This piece closes one side of a mower's chassis tub and carries a drive wheel; positions are (y to the rear, z up) in mm from the ground under the axle. The tub is 2.5 mm aluminium sheet whose middle line runs from (-170, 241) down to (-170, 70), back to (190, 70), up to (190, 140), then to (120, 210) and (120, 241), and outside the plate a rail lies from z 180 to 230, forward of y = -60. At (0, 140) a wheel hub outside and a gearmotor inside, both with 96 mm flanges, clamp it by four M6 screws on a 76 mm circle at 45 degrees, round a 58 mm spigot, with two M4 screws on 72 mm above and below; a lifting handle turns on an M6-threaded pin at (210, 84) and stops on another at (223.8, 132.1). The wheel brings up to 400 N, 115 mm outboard, and 35 N m; the mower works outdoors, and 600 plates are needed yearly.

Everything here lies in one plane, so a flat plate does the job: 5 mm 5052 aluminium, cut by laser and welded to the tub. That alloy welds well, and one cut places hub, handle and tub edge relative to each other without tooling.

The outline follows the tub's profile 6 mm outside its middle line. This leaves a ledge for a fillet weld along the outside of the sheet. At the rear the plate grows into an ear, with 13 mm of metal behind the hole of the handle's pivot and 8 mm behind that of its stop.

The hub's hole is 58.4 mm, a loose fit, because hub and gearmotor centre on each other and not on the plate. Clamped between two 96 mm flanges, the sheet bends only outside that circle. At 35 N m each M6 screw sees 35 / (4 x 0.038) = 230 N across it. The 4.5 mm holes above and below let two M4 screws hold the gearmotor while the hub is off. The plate is flat and plain on both faces, so the same one fits left and right.

The part in build123d (millimetres):

```python
"""Side plate. Drawn as (y, z). Its ear carries the handle."""

import math
from build123d import *

AXLE_Z = 140
TUB_TOP = 241
TUB_FLOOR = 70
TUB_FRONT, TUB_BACK, CONSOLE_FOOT, CONSOLE_RUN = -170, 190, 140, 70
PLATE_T = 5
WELD_LAND = 6
HANDLE_PIVOT = (210, 84)
HANDLE_ARM_L = 100
HANDLE_LEAN = 16
HANDLE_STOP_R = 50
HANDLE_EAR = 13
FLANGE_PCD = 76
FLANGE_SPIGOT = 58
KEEPER_PCD = 72


def rounded(corners):
    """A sketch of straight sides through corners (x, y) or (x, y, radius)."""
    with BuildSketch() as sketch:
        Polygon(*[c[:2] for c in corners], align=None)
        for x, y, radius in (c for c in corners if len(c) > 2 and c[2]):
            fillet(sketch.vertices().sort_by_distance((x, y, 0))[0], radius)
    face = sketch.sketch.face()
    return face if face.normal_at().Z > 0 else -face


def bolt_circle(pcd, start=45, count=4):
    return [(pcd / 2 * math.cos(a), pcd / 2 * math.sin(a)) for k in range(count) for a in [math.radians(start + 360 * k / count)]]


def flat(face, thickness, *holes):
    """A piece cut from sheet. holes: (diameter, places)."""
    with BuildPart() as part:
        with BuildSketch():
            add(face)
            for d, spots in holes:
                with Locations(*spots):
                    Circle(d / 2, mode=Mode.SUBTRACT)
        extrude(amount=thickness)
    return part.part


HANDLE_STOP, HANDLE_GRIP = ((HANDLE_PIVOT[0] + r * math.sin(math.radians(HANDLE_LEAN)), HANDLE_PIVOT[1] + r * math.cos(math.radians(HANDLE_LEAN))) for r in (HANDLE_STOP_R, HANDLE_ARM_L))

front, back, low, slope = TUB_FRONT - WELD_LAND, TUB_BACK + WELD_LAND, TUB_FLOOR - WELD_LAND, CONSOLE_FOOT + WELD_LAND * math.tan(math.pi / 8)
ear = [(HANDLE_PIVOT[0] + HANDLE_EAR, low, 12), (HANDLE_STOP[0] + HANDLE_EAR, slope, 10)]
edge = [(front, TUB_TOP), (front, low, 8), *ear, (back, slope, 8), (back - CONSOLE_RUN, slope + CONSOLE_RUN, 3), (back - CONSOLE_RUN, TUB_TOP)]
hub = [(d, [(y, z + AXLE_Z) for y, z in spots]) for d, spots in ((FLANGE_SPIGOT + 0.4, [(0, 0)]), (6.6, bolt_circle(FLANGE_PCD)), (4.5, bolt_circle(KEEPER_PCD, 90, 2)))]

result = flat(rounded(edge), PLATE_T, *hub, (6.1, [HANDLE_PIVOT, HANDLE_STOP]))
```
